Five ultrasonic heads measure the car in an automatic wash, and each needs a small holder: three on the vertical face of a steel box beam, looking down, and two under a 40 mm wide steel bar, looking across the bay. The head weighs 150 g, has an M30 x 1.5 thread and a lock nut 36 mm across flats, and its axis must run parallel to the face that the holder stands on, with room to turn the nut. Everything is wet with spray and detergent, the beams and bars get their corrosion protection as finished weldments, and 1,500 holders are needed a year.

With only 150 g to carry, the holder can be one flat lug that stands square on the steel, so one shape serves both places. It is laser-cut from 6 mm S235, welded on by its straight 50 mm edge and galvanized with the beam or bar.

The head screws straight into the lug, and its nut locks it. Six millimetres give four turns of the 1.5 mm thread, which is masked from the zinc. The hole lies 26 mm from the foot: the nut measures 20.8 mm from centre to corner, so it turns with 5 mm to spare.

Around the 30 mm hole 10 mm of steel is left at the sides and 9 mm at the tip. The two outer corners are rounded to 15 mm.

CAD program (FreeCAD, mm):

```python
"""Sonar lug."""

import FreeCAD as App
import Part
from FreeCAD import Vector

LUG_W, LUG_T = 50, 6
SONAR_OUT = 26

lug = Part.makeBox(LUG_W, SONAR_OUT + 24, LUG_T, Vector(-LUG_W / 2, 0, 0))
corners = [e for e in lug.Edges if e.BoundBox.ZLength > LUG_T / 2 and e.CenterOfMass.y > SONAR_OUT]
lug = lug.makeFillet(15, corners)
lug = lug.cut(Part.makeCylinder(30 / 2, LUG_T + 2, Vector(0, SONAR_OUT, -1)))

result = lug
Part.show(result)
```
